Please design the back fin of a 90 mm toy shark. It is decoration, but children will lift the toy by it, so it must hold a 70 N pull straight up and must not hurt if someone falls on it.

It stands on a flat seat on the back. Datum: the seat's plane, with X aft from a point 4.1 mm behind the seat's front end. The seat is 10.8 mm long and about 3.2 mm wide, and the fin's sides must run on flush from it. The hull is two ABS halves that close from left and right on the fin's own middle plane. Below the seat they can give up a space 6 mm long, 2 mm deep and 1.5 mm thick, centred on the datum. The fin may rise 12 mm and reach X 9. It should look like skin, with shallow folds. Bath and pool water, 5 to 40 °C. 500,000 a year.

A fin that folds under a hand has to be soft, so it is TPU, injection moulded and parted on its middle plane, where the halves of the form come apart freely. The fin's underside runs up to 1.6 mm along the pull, and if it were flat it would have no draft and drag on the form. So it rises 1° toward both sides, which is 0.03 mm.

Because the hull closes from both sides, the fin can be trapped. Its foot is a dovetail, 3.6 mm long at the neck, 4.8 mm at the bottom, 1.6 mm deep and 1.2 mm thick. Each end hooks 0.5 mm under the hull, and cement fills the gap left under the fin, which is 0.1 mm in the middle and 0.13 mm at the sides. On the dovetail alone the neck would carry 70 N / 4.1 mm² = 17 MPa, which a tough TPU should survive, though much stretched. The hooks would not hold: they bear on 2 × 0.5 × 1.2 = 1.2 mm², which makes 58 MPa, and ABS yields at about 40 MPa. So the dovetail only places the fin, and the cement must carry the pull, at 70 N / 22 mm² of seat = 3.2 MPa. It must cover the whole seat, and a pull test on cemented fins, soaked and at 40 °C, must confirm the 70 N before any are sold. The dovetail's ends slope 15° toward both sides, so it finds its socket as each half closes.

Above the seat the blade rises about 10.4 mm, sweeps back to X 8, and thins from 3.2 mm to about 1 mm near the tip. The folds are grooves and ridges of at most 0.4 mm.

CAD program (CadQuery, mm):

```python
"""Dorsal fin."""

import math
import cadquery as cq

DRAFT = 1
GLUE_GAP = 0.1
DORSAL = [
    (28.6, 8.9, 42.3, 7.4, 2.3, 0.33, 2, 2),
    (29.7, 10.4, 41.7, 9.1, 1.9, 0.31, 2, 2),
    (30.9, 12, 41.6, 10.7, 1.7, 0.3, 2, 2),
    (32, 13.6, 41.8, 12.3, 1.55, 0.29, 2, 2),
    (32.8, 14.6, 42.2, 13.4, 1.45, 0.28, 2, 2),
    (33.9, 15.9, 42.3, 14.7, 1.3, 0.27, 2, 2.1),
    (36.1, 17.9, 42.7, 16.5, 1.1, 0.27, 2, 2.2),
    (38.2, 19.3, 43.2, 18, 0.95, 0.3, 2, 2.3),
    (40.3, 20.2, 43.5, 18.9, 0.8, 0.35, 2.1, 2.3),
    (42.3, 20.6, 43.7, 19.5, 0.65, 0.45, 2.2, 2.2),
    (43.7, 20.6, 44, 19.8, 0.5, 0.5, 2, 2),
    (44.4, 20.25),
]
DORSAL_WRINKLES = [
    [(32.8, 10.4, 0, 0.6, 2), (34.3, 13, -0.3, 0.6, 2), (36.4, 16, -0.3, 0.5, 1.8), (39, 18.3, -0.2, 0.4, 1), (41.8, 19.6, 0, 0.3, 0.5)],
    [(37.6, 17.2, 0, 0.5, 0.4), (37.7, 15.6, -0.2, 0.5, 0.35), (38, 13.4, 0, 0.5, 0.4)],
    [(39.3, 17.3, 0, 0.4, 0.3), (39.4, 15.6, -0.2, 0.45, 0.3), (39.9, 13.6, 0, 0.4, 0.3)],
    [(39, 17, 0, 0.4, 0.25), (40.3, 16.3, 0.2, 0.45, 0.25), (41.8, 16, 0, 0.4, 0.25)],
    [(40.9, 19.2, 0, 0.4, 0.3), (41.7, 18.3, -0.12, 0.4, 0.3), (42.4, 17.4, 0, 0.4, 0.3)],
    [(36.6, 12.4, 0, 0.5, 0.4), (39, 12.4, 0.18, 0.5, 0.4), (41, 12, 0, 0.5, 0.4)],
    [(39.6, 14.4, 0, 0.35, 0.3), (40.7, 13.9, -0.15, 0.35, 0.3), (41.6, 13.8, 0, 0.35, 0.3)],
]
DORSAL_SEAT = cq.Location((35, 0, 11.4), (0, 1, 0), 8.5)
DORSAL_TAB, TAB_SLOPE = (3.6, 4.8, 1.6, 1.2), 15  # dovetail: neck, foot, depth, thickness, and its lead-in to both sides


def running_total(spans):
    """The distance from the start to each end of the spans."""
    marks = [0]
    for span in spans:
        marks.append(marks[-1] + span)
    return marks


def span_at(marks, s):
    """The number of the span between marks that holds s."""
    return sum(mark <= s for mark in marks[1:-1])


def faired(rows, step):
    """Rows at close steps on a fair curve through the given ones; step(row) is the spacing there."""
    spans = [math.dist(a[:5], b[:5]) for a, b in zip(rows, rows[1:])]
    rates = [[(v - u) / h for u, v in zip(a, b)] for a, b, h in zip(rows, rows[1:], spans)]
    inner = [[(p * k + q * h) / (h + k) for p, q in zip(a, b)] for a, b, h, k in zip(rates, rates[1:], spans, spans[1:])]
    slopes = [[2 * p - q for p, q in zip(rates[0], inner[0])], *inner, [2 * p - q for p, q in zip(rates[-1], inner[-1])]]
    marks = running_total(spans)

    def row_at(s):
        k = span_at(marks, s)
        t, h = (s - marks[k]) / spans[k], spans[k]
        return [(1 + 2 * t) * (1 - t) ** 2 * a + t * (1 - t) ** 2 * h * p + t * t * (3 - 2 * t) * b + t * t * (t - 1) * h * q
                for a, b, p, q in zip(rows[k], rows[k + 1], slopes[k], slopes[k + 1])]

    stations = [0]
    while stations[-1] < marks[-1]:
        stations.append(stations[-1] + step(row_at(stations[-1])))
    return [row_at(s * marks[-1] / stations[-1]) for s in stations]


def half_section(row, count, crowd):
    """Points round the left half of a row, leaning in from the middle plane by the draft; crowd gathers them at its ends."""
    xa, za, xb, zb, half, widest, full_a, full_b = row
    chord, fine = math.hypot(xb - xa, zb - za), []
    for k in range(201):
        turn = math.pi * k / 200
        full, reach = (full_a, -widest) if k < 100 else (full_b, 1 - widest)
        out = math.sin(turn) ** (2 / full) if 0 < k < 200 else 0
        lean = math.tan(math.radians(1.5 * DRAFT)) * half / chord / abs(reach)
        along = widest + reach * (1 - lean * out) * abs(math.cos(turn)) ** (2 / full)
        fine.append(cq.Vector(xa + (xb - xa) * along, -half * out, za + (zb - za) * along))
    run, points = running_total([(b - a).Length for a, b in zip(fine, fine[1:])]), []
    for k in range(count):
        s = run[-1] * (k / count - crowd * math.sin(math.tau * k / count) / math.tau)
        i = span_at(run, s)
        points.append(fine[i] + (fine[i + 1] - fine[i]) * ((s - run[i]) / (run[i + 1] - run[i])))
    return points + fine[-1:]


def rise(stroke, x, z):
    """How far a stroke raises the surface at x, z."""
    nearest = None
    for a, b in zip(stroke, stroke[1:]):
        dx, dz = b[0] - a[0], b[1] - a[1]
        t = min(max(((x - a[0]) * dx + (z - a[1]) * dz) / (dx * dx + dz * dz), 0), 1)
        far = math.hypot(x - a[0] - t * dx, z - a[1] - t * dz)
        if not nearest or far < nearest[0]:
            nearest = far, a, b, t, ((z - a[1]) * dx - (x - a[0]) * dz) / math.hypot(dx, dz)
    far, a, b, t, aside = nearest
    height, left, right = (u + (v - u) * t for u, v in zip(a[2:], b[2:]))
    return height * math.exp(-(aside / (left if aside > 0 else right)) ** 2 - (far * far - aside * aside) / (left * right))


def embossed(sections, relief, fade):
    """The sections with the strokes raised along the surface's normal; with fade they die out toward a thin edge."""
    strokes, out = [faired(s, lambda row: 0.5) for s in relief], []
    bounds = [[f(p[k] + 2.5 * way * max(p[3:]) for p in s) for k in (0, 1) for f, way in ((min, -1), (max, 1))] for s in strokes]
    for before, points, after in zip(sections, sections[1:], sections[2:]):
        out.append([])
        for j, p in enumerate(points):
            x, z = p.x, p.z
            height = sum(rise(s, x, z) for s, (x0, x1, z0, z1) in zip(strokes, bounds) if x0 < x < x1 and z0 < z < z1)
            across = points[j + 1] - points[j - 1] if 0 < j < len(points) - 1 else cq.Vector(0, 1 if j else -1, 0)
            normal = across.cross(after[j] - before[j]).normalized()
            out[-1].append(p + normal * (height * abs(normal.y) ** fade))
    return [sections[0], *out, sections[-1]]


def round_tip(tip, row):
    """Rows that close a row to a round tip, from the tip inward."""
    middle = [(row[k] + row[k + 2]) / 2 for k in (0, 1)] * 2
    return [(*[t + (m - t) * f * f + (v - m) * f for t, m, v in zip(tip * 2, middle, row)], row[4] * f, *row[5:]) for f in (0.1, 0.35, 0.65)]


def smooth_curve(poles):
    """A cubic B-spline with evenly spaced knots, drawn toward the poles and ending on the outer two."""
    last = len(poles) - 3
    points = [poles[0]]
    for k in range(1, last):
        a, b, c = poles[k:k + 3]
        n, m = min(k, 2), min(last - k, 2)
        points.append((a + (b - a) * (n / (n + 1)) + b + (c - b) * (1 / (m + 1))) * 0.5)
    points.append(poles[-1])
    tangents = [(poles[1] - poles[0]) * 3, (poles[-1] - poles[-2]) * 3]
    return cq.Edge.makeSpline(points, tangents=tangents, parameters=[float(k) for k in range(last + 1)], scale=False)


def outline(points):
    """The closed section: the left half and its mirror image, back to the start."""
    back = [cq.Vector(p.x, -p.y, p.z) for p in reversed(points)]
    return cq.Wire.assembleEdges([smooth_curve(points), smooth_curve(back)])


def sculpt(rows, step, count, relief, crowd, fade):
    """A solid lofted through the rows, the same on both sides of the middle plane."""
    rows = rows[:-1] + round_tip(rows[-1], rows[-2])[::-1]
    rows = faired(rows, lambda row: min(step, 0.05 + math.dist(row[:2], row[2:4]) / 6))
    sections = embossed([half_section(row, count, crowd) for row in rows], relief, fade)
    return cq.Solid.makeLoft([outline(points) for points in sections])


def dorsal_tab():
    neck, foot, depth, thickness = DORSAL_TAB
    return (
        cq.Workplane("XZ")
        .polyline([(neck / 2, 0.5), (-neck / 2, 0.5), (-neck / 2, 0), (-foot / 2, -depth), (foot / 2, -depth), (neck / 2, 0)])
        .close()
        .extrude(thickness / 2, taper=TAB_SLOPE)
        .mirror("XZ", union=True)
    )


dorsal_form = sculpt(DORSAL, 0.3, 44, DORSAL_WRINKLES, crowd=0.7, fade=4)

# the underside rises from the middle plane toward both sides
side, top = 10, 20
edge = GLUE_GAP + side * math.tan(math.radians(DRAFT))
above = (
    cq.Workplane("YZ")
    .polyline([(0, GLUE_GAP), (side, edge), (side, top), (-side, top), (-side, edge)])
    .close()
    .extrude(30, both=True)
)

fin = (
    cq.Workplane(obj=dorsal_form.moved(DORSAL_SEAT.inverse))
    .intersect(above, clean=False)
    .union(dorsal_tab(), clean=False)
)

result = fin
```
